Two joints of a robot arm are linked by this part. Each joint ends in a turned aluminium piece.

1. The end pieces' shoulders face each other 256 mm apart. They are 86 mm across, and the outside should run on flush.
2. From each shoulder a sleeve, 78.5 mm in diameter, reaches 28 mm inward.
3. In each sleeve, 3 mm from the shoulder, a 3 mm pin stands out by 1.4 mm. The two pins must lie in line, as they set the joints' axes parallel.
4. The joint must have no play.
5. In an emergency stop it takes 240 Nm, in bending or in twist.
6. Under a steady 112 Nm of bending, one end may tilt against the other by 0.6 mrad at most.
7. A bundle of wires, 4 mm thick, passes through.
8. 4,000 a year, at low cost.

Stiffness decides here. Drawn 6061-T6 tube of 86 × 78 mm has a second moment of 868,000 mm⁴, so 112 Nm over 256 mm tilts it by 0.48 mrad. It needs only sawing, facing, boring and two keyways, and is then anodised.

Both ends are bored to 78.6 mm, 29 mm deep and with a short run-out. This leaves 0.05 mm round the sleeves for epoxy, which takes up all play. In twist, 240 Nm puts 0.9 MPa of shear on one bond. The thinned wall sees about 13 MPa in bending, without counting the sleeve's help.

A keyway at each end, 3.05 mm wide and 5.5 mm long, takes the pin. The two are cut in line, so they set the joints' axes while the epoxy hardens. At 2.2 mm deep they clear the pin by 0.8 mm and leave 1.5 mm of wall, so the outside stays whole.

The model, in OpenSCAD:

```openscad
// Upper tube.

$fn = 192;

UPPER_ARM = 425;
SHOULDER_OFFSET = 138;
LEAD_IN = 0.5;
SEAM_GAP = 1;
LARGE_END = -64.5;
LARGE_COLLAR_Z = LARGE_END - SEAM_GAP;
LARGE_PORT = SHOULDER_OFFSET + LARGE_COLLAR_Z;

TUBE_D = 86;
TUBE_BORE = 78;
TUBE_FLARE = 12;
TUBE_LAP = 28;
TUBE_SKIM = 0.6;
TUBE_START = LARGE_PORT + TUBE_FLARE;
TUBE_LENGTH = UPPER_ARM - 2 * TUBE_START;

KEYWAY_WIDTH = 3.05;
KEYWAY_DEPTH = 2.2;
KEYWAY_LENGTH = 5.5;
KEYWAY_CORNER = 1;

eps = 0.01;

module tube_section() {
    r = TUBE_D / 2;
    inside = TUBE_BORE / 2;
    seat = (TUBE_BORE + TUBE_SKIM) / 2;
    lap = TUBE_LAP + 1;
    polygon([
        [seat, LEAD_IN],
        [seat + LEAD_IN, 0],
        [r, 0],
        [r, TUBE_LENGTH],
        [seat + LEAD_IN, TUBE_LENGTH],
        [seat, TUBE_LENGTH - LEAD_IN],
        [seat, TUBE_LENGTH - lap],
        [inside, TUBE_LENGTH - lap - 1],
        [inside, lap + 1],
        [seat, lap]
    ]);
}

module keyway() {
    translate([(TUBE_BORE + TUBE_SKIM) / 2, 0, 0])
        linear_extrude(KEYWAY_LENGTH + eps)
            offset(r = KEYWAY_CORNER)
                square([2 * (KEYWAY_DEPTH - KEYWAY_CORNER), KEYWAY_WIDTH - 2 * KEYWAY_CORNER], center = true);
}

difference() {
    rotate_extrude() tube_section();
    for (z = [-eps, TUBE_LENGTH - KEYWAY_LENGTH])
        translate([0, 0, z]) keyway();
}
```
